Between a robot's tool flange and a carton gripper sits one part that joins them. From the flange's centre: a 79.96 mm centring ring is pressed into the part; eleven M10 threads and a 10 mm dowel share a 125 mm circle at 30° steps, the dowel at +y. Two profile rails, 40 mm wide, run along x at y = ±315 mm and take M8 slot nuts anywhere, and a hose clamp with two M6 screws 33 mm apart along x sits at x = 140, y = 120 on the flange side. Gripper and carton weigh 75 kg, centred at most 240 mm ahead, and see 2 g; the part should be light, and 400 are needed yearly.

Every kilogram here comes off the robot's payload, so the plate is 6061-T6, 20 mm thick, laser-cut with its windows and then bored and drilled.

It measures 340 x 670 mm, enough to lie fully on both rails. Eight 9 mm holes at x = ±50 and ±140 fix it to them. Two windows of 220 x 150 mm save 3.5 kg and leave a 60 mm strip on each side.

The tilting moment is 75 x 19.6 x 0.24 = 353 N m, or 560 N on each rail. With the gripper pointing down, the load pulls straight with 75 x 19.6 = 1,470 N, or 735 N on each rail. At the worst slant between the two, one rail bears √(560² + 735²) = 924 N. At the windows' inner edge, 200 mm from the rail, that gives 185 N m over 8,000 mm³: 23 MPa.

The middle bore is 79.89 mm and holds the ring by press fit. Eleven 11 mm holes pass the flange screws, and a 10.2 mm hole slips over the dowel.

The part in build123d (millimetres):

```python
"""Adapter plate."""

import math
from typing import NamedTuple
from build123d import *

X, Y, Z = Vector(1, 0, 0), Vector(0, 1, 0), Vector(0, 0, 1)
PITCH = {3: 0.5, 4: 0.7, 5: 0.8, 6: 1, 8: 1.25, 10: 1.5, 12: 1.75, 16: 2, 20: 2.5, 24: 3}
CLEARANCE = {3: 3.4, 4: 4.5, 5: 5.5, 6: 6.6, 8: 9, 10: 11, 12: 13.5, 16: 17.5, 20: 22, 24: 26}
PLAY = 0.04
SHRINK = 0.07
LEAD_IN = 0.8  # chamfer at the mouth of each fitting bore
MILLED = ("face", "pocket", "bore", "back", "groove", "undercut")


def facing(point, way):
    """The plane through a point that looks along an axis; its x is the next axis."""
    return Plane(origin=point, x_dir=Y if abs(way.X) > 0.9 else Z if abs(way.Y) > 0.9 else X, z_dir=way)


def on(point, way):
    """The place of a piece whose z points along an axis."""
    return facing(point, way).location


def spots(point, way, offsets):
    return [facing(point, way).from_local_coords((u, v, 0)) for u, v in offsets]


def polar(radius, angle):
    return radius * math.cos(math.radians(angle)), radius * math.sin(math.radians(angle))


def ring(point, way, circle, count, start=0):
    return spots(point, way, [polar(circle / 2, start + 360 * k / count) for k in range(count)])


class Cut(NamedTuple):
    """A machined feature. Kinds: drill, blind (it ends in the drill's point), ream, tap, tap through, bore (a fit), face, back (a face
    behind a flange), groove (in a face), undercut (in a bore), and pocket (the hull of its points, with a diameter for each)."""
    kind: str
    way: Vector  # toward the tool
    points: list  # at the mouth
    d: float
    depth: float
    cored: float = 0  # diameter that is open already
    keep: float = 0  # diameter of a spigot left standing
    pitch: float = 0  # if not coarse

    def at(self, place):
        return self._replace(way=(place * Pos(self.way)).position - place.position, points=[(place * Pos(p)).position for p in self.points])


class Bolts(NamedTuple):
    """A pattern of screws; the points lie on the face of the tapped piece."""
    way: Vector  # toward the heads
    points: list
    d: int
    grip: float
    length: int
    at = Cut.at

    def piece(self):
        return f"Screw M{self.d}x{self.length}"

    def heads(self, above=0):
        return [Vector(p) + self.way * (self.grip + above) for p in self.points]

    def tapped(self, through=0):
        depth = through or math.ceil(self.length - self.grip + 2 * PITCH[self.d])
        return Cut("tap through" if through else "tap", self.way, self.points, self.d, depth)

    def clear(self):
        return Cut("drill", self.way, self.heads(), CLEARANCE[self.d], self.grip)

    def clear_from_joint(self):
        return Cut("drill", -self.way, self.points, CLEARANCE[self.d], self.grip)


CLAMP_SPAN = 66
CLAMP_HEIGHT = 66
HOSE_CLAMP_SPAN = 33
HOSE_CLAMP_HEIGHT = 36


def clamp_bolts(place, under, length, span=CLAMP_SPAN, height=CLAMP_HEIGHT):
    """The two screws of a clamp whose cable runs along y."""
    return Bolts(Z, [(s * span / 2, 0, 0) for s in (-1, 1)], 6, under + height - 7, length).at(place)


TOOL_PILOT = 80  # ISO 9409-1-125: bore 80 H7, rim 160 h8, M10 and a 10 H7 dowel on 125
TOOL_DOWEL, *TOOL_HOLES = ring((0, 0, 0), Z, 125, 12, 90)
TOOL_BOLTS = Bolts(Z, TOOL_HOLES, 10, 20, 30)
ADAPTER = (340, 670, 20)
ADAPTER_WINDOW, ADAPTER_WINDOW_AT = (220, 150), 190
RAIL_Y = 315
ADAPTER_BOLTS = Bolts(-Z, [(x, s * RAIL_Y, 20) for x in (-140, -50, 50, 140) for s in (-1, 1)], 8, 20, 30)
TOOL_CLAMP = Plane(origin=(140, 120, 0), x_dir=X, z_dir=-Z).location
ADAPTER_CUTS = [Cut("bore", -Z, [(0, 0, 0)], TOOL_PILOT - PLAY - SHRINK, 20.5), TOOL_BOLTS.clear_from_joint(), ADAPTER_BOLTS.clear(), Cut("drill", -Z, [TOOL_DOWEL], 10.2, 20),
                clamp_bolts(TOOL_CLAMP, 0, 40, HOSE_CLAMP_SPAN, HOSE_CLAMP_HEIGHT).tapped()]
WINDOW_CORNER = 25


def tangents(circles):
    """The straight stretches of a band round circles (u, v, radius), which are listed anticlockwise."""
    lines = []
    for (u, v, r), (p, q, s) in zip(circles, [*circles[1:], circles[0]]):
        angle = math.atan2(q - v, p - u) - math.acos((r - s) / math.hypot(p - u, q - v))
        lines.append(((u + r * math.cos(angle), v + r * math.sin(angle)), (p + s * math.cos(angle), q + s * math.sin(angle))))
    return lines


def band(circles, plane=Plane.XY):
    """The sketch inside a band round circles."""
    with BuildSketch(plane) as sketch:
        if len(circles) == 1:
            with Locations(circles[0][:2]):
                Circle(circles[0][2])
        else:
            lines = tangents(circles)
            with BuildLine():
                for (a, b), (c, _) in zip(lines, [*lines[1:], lines[0]]):
                    Line(a, b)
                    TangentArc(b, c, tangent=Vector(b) - Vector(a))
            make_face()
    return sketch.sketch


def spun(points, plane=Plane.XY):
    """The solid that an outline of (radius, z) sweeps about a plane's z; a third number rounds that corner."""
    with BuildPart() as part:
        with BuildSketch(Plane.XZ) as sketch:
            Polygon(*[p[:2] for p in points], align=None)
            for r, z, radius in (p for p in points if len(p) == 3):
                fillet(sketch.vertices().sort_by_distance((r, z, 0))[0], radius)
        revolve(axis=Axis.Z)
    return part.part.solid().transform_shape(plane.reverse_transform)


def remove(*shapes):
    add(list(shapes), mode=Mode.SUBTRACT)


def pocket_circles(cut, plane):
    """A pocket's circles in a plane, anticlockwise."""
    circles = [(*tuple(plane.to_local_coords(Vector(p)))[:2], d / 2) for p, d in zip(cut.points, cut.d)]
    u, v = (sum(c[k] for c in circles) / len(circles) for k in (0, 1))
    return sorted(circles, key=lambda c: math.atan2(c[1] - v, c[0] - u))


def tap_drill(cut):
    """Diameter and depth of the hole under a thread."""
    pitch = cut.pitch or PITCH[cut.d]
    return round(cut.d - pitch + 0.01, 1), cut.depth + 2 * pitch


def cutters(cut):
    """The solids that a machined feature takes away."""
    if cut.kind == "pocket":
        plane = facing(cut.points[0], cut.way)
        return [Solid.extrude(band(pocket_circles(cut, plane), plane.offset(0.1)).face(), -cut.way * (cut.depth + 0.1))]
    r, inner = cut.d / 2, cut.keep / 2
    outline = [(inner, 0), (r, 0), (r, -cut.depth), (inner, -cut.depth)]
    if cut.kind == "bore":
        outline[1:2] = [(r + LEAD_IN, 0), (r, -LEAD_IN)]
    if cut.kind == "tap":
        core, deep = tap_drill(cut)
        outline[3:] = [(core / 2, -cut.depth), (core / 2, -deep), (0, -deep - core / 2 * math.tan(math.radians(20)))]
    if cut.kind == "blind":
        outline[3] = (0, -cut.depth - r * math.tan(math.radians(31)))
    tool = spun(outline)
    return [tool.moved(on(point, cut.way)) for point in cut.points]


def machine(cuts):
    """Faces and bores one by one, then all holes."""
    for cut in cuts:
        if cut.kind in MILLED:
            remove(*cutters(cut))
    if holes := [tool for cut in cuts if cut.kind not in MILLED for tool in cutters(cut)]:
        remove(*holes)


def adapter_blank():
    with BuildPart() as part:
        with BuildSketch():
            RectangleRounded(*ADAPTER[:2], 15)
            with Locations((0, ADAPTER_WINDOW_AT), (0, -ADAPTER_WINDOW_AT)):
                RectangleRounded(*ADAPTER_WINDOW, WINDOW_CORNER, mode=Mode.SUBTRACT)
        extrude(amount=ADAPTER[2])
    return part.part


with BuildPart() as part:
    add(adapter_blank())
    machine(ADAPTER_CUTS)

result = part.part
```
